Two of these parts hold a steering cylinder's fixed piston rod in front of the support rod that runs through an outboard's tilt tube. The datum is on the piston rod's axis at this part's inner face; x runs outward, y towards the support rod.

- Piston rod: 19.93 mm, ending at x = 17.5. An M12 bolt, tightened to 50 Nm, has its head seat at x = 21.
- Support rod: parallel, at y = 97. A steel insert, 22.05 × 23.8 mm, enters from x = −78; the M12 nut's washer seats at x = −43.
- A bolt-locking washer has a 4 mm wide tang at y = 14.9.
- The sliding barrel needs y below 45 clear wherever x is below −12.
- Loads: 4.4 kN along the rods; about 200 Nm at the piston rod and 145 Nm at the support rod.
- Salt spray and sun; 4,000 a year, one design for both ends.

The two rod seats are 97 mm apart and offset by 78 mm, so the arm must be cranked. Milled from a block it would be mostly swarf. At 4,000 a year I forge it in 6061-T6, then anodise and paint it.

The shape is symmetrical about a flat parting plane, so turning it over makes the other hand. Draft of 3° and rounded edges suit the dies. The leg is about 22 × 26 mm, with roughly 2,000 mm³ of section modulus; 200 Nm gives about 100 MPa. The crank crosses at y = 53, clear of the barrel.

Both sockets are bored in one set-up to keep the rods parallel. The piston rod's socket is 20 mm across and 17.5 mm deep, leaving 3.5 mm under the bolt head. The 45 mm boss holds the insert in a seat 24 mm deep, with 11 mm of metal behind it. Spot faces give the fasteners square seats, and a 5 mm hole takes the washer's tang.

The part in build123d (millimetres):

```python
"""Support arm."""

import math
from build123d import *

ROD = 20
ROD_SOCKET = 17.5
REACH = 97
ARM_T, ARM_EDGE, ARM_BLEND = 26, 2.5, 14
ARM_DRAFT = 3  # for the forging dies
EYE_R, EYE_L, BOSS_R = 15.5, 21, 22.5
BOSS_IN, BOSS_OUT, NOSE_X, NOSE_R = -72, -40.5, -78, 17
ARM_PLAN = [(-1.5, -20, 0), (21, -20, 0), (25.5, 70, 14), (BOSS_OUT, 86.5, 8), (BOSS_OUT, 125, 0), (BOSS_IN, 125, 0), (BOSS_IN, 53, 6), (0.5, 53, 21)]  # x, y, corner radius
NUT_SEAT, SPOT_D, ARM_HOLE, SOCKET_LEAD = -43, 28, 12.2, 0.4  # spot faces, through holes and chamfers
INSERT_SEAT = (22, 24)
TANG_Y, TANG_HOLE, TANG_DEPTH = 14.9, 5, 4.5
UP = (Align.CENTER, Align.CENTER, Align.MIN)


def rounded(corners):
    """A face from (x, y, radius) corners."""
    with BuildSketch() as face:
        Polygon(*[(x, y) for x, y, r in corners], align=None)
        for x, y, r in corners:
            if r:
                fillet(face.vertices().sort_by_distance((x, y))[0], r)
    return face.sketch


def arm_forging():
    """The arm's forged shape, parted at z = 0."""
    with BuildPart() as arm:
        extrude(rounded(ARM_PLAN), amount=BOSS_R + 1, taper=ARM_DRAFT)
        with BuildSketch(Plane.YZ) as side:
            Rectangle(REACH, ARM_T, align=(Align.MIN, Align.CENTER))
            Circle(EYE_R)
            with Locations((REACH, 0)):
                Circle(BOSS_R)
            fillet(side.vertices().filter_by(lambda v: 0 < v.X < REACH), ARM_BLEND)
        extrude(amount=REACH, both=True, mode=Mode.INTERSECT)
        walls = arm.faces().filter_by(lambda f: abs(f.normal_at().Z - math.sin(math.radians(ARM_DRAFT))) < 0.005)
        rim = [e for f in walls for e in f.edges()]
        fillet([e for e in rim if sum(e.is_same(other) for other in rim) == 1 and e.center().Z > 1], ARM_EDGE)
        mirror(about=Plane.XY)
        with Locations(Location((NOSE_X, REACH, 0), (0, 90, 0))):
            Cone(NOSE_R, NOSE_R + 5, 10, align=UP)
    return arm.part


with BuildPart() as arm:
    add(arm_forging())
    with Locations(Location((0, 0, 0), (0, -90, 0))):
        Cylinder(SPOT_D / 2, 5, align=UP, mode=Mode.SUBTRACT)
        CounterBoreHole(ARM_HOLE / 2, ROD / 2, ROD_SOCKET, 40)
        CounterSinkHole(ROD / 2, ROD / 2 + SOCKET_LEAD, ROD_SOCKET, 90)
    with Locations(Location((NOSE_X, REACH, 0), (0, -90, 0))):
        CounterBoreHole(ARM_HOLE / 2, INSERT_SEAT[0] / 2, INSERT_SEAT[1], 40)
        CounterSinkHole(INSERT_SEAT[0] / 2, INSERT_SEAT[0] / 2 + SOCKET_LEAD, INSERT_SEAT[1], 90)
    with Locations(Location((EYE_L, 0, 0), (0, 90, 0)), Location((NUT_SEAT, REACH, 0), (0, 90, 0))):
        Cylinder(SPOT_D / 2, 30, align=UP, mode=Mode.SUBTRACT)
    with Locations(Location((EYE_L, TANG_Y, 0), (0, 90, 0))):
        Hole(TANG_HOLE / 2, TANG_DEPTH)

result = arm.part
```
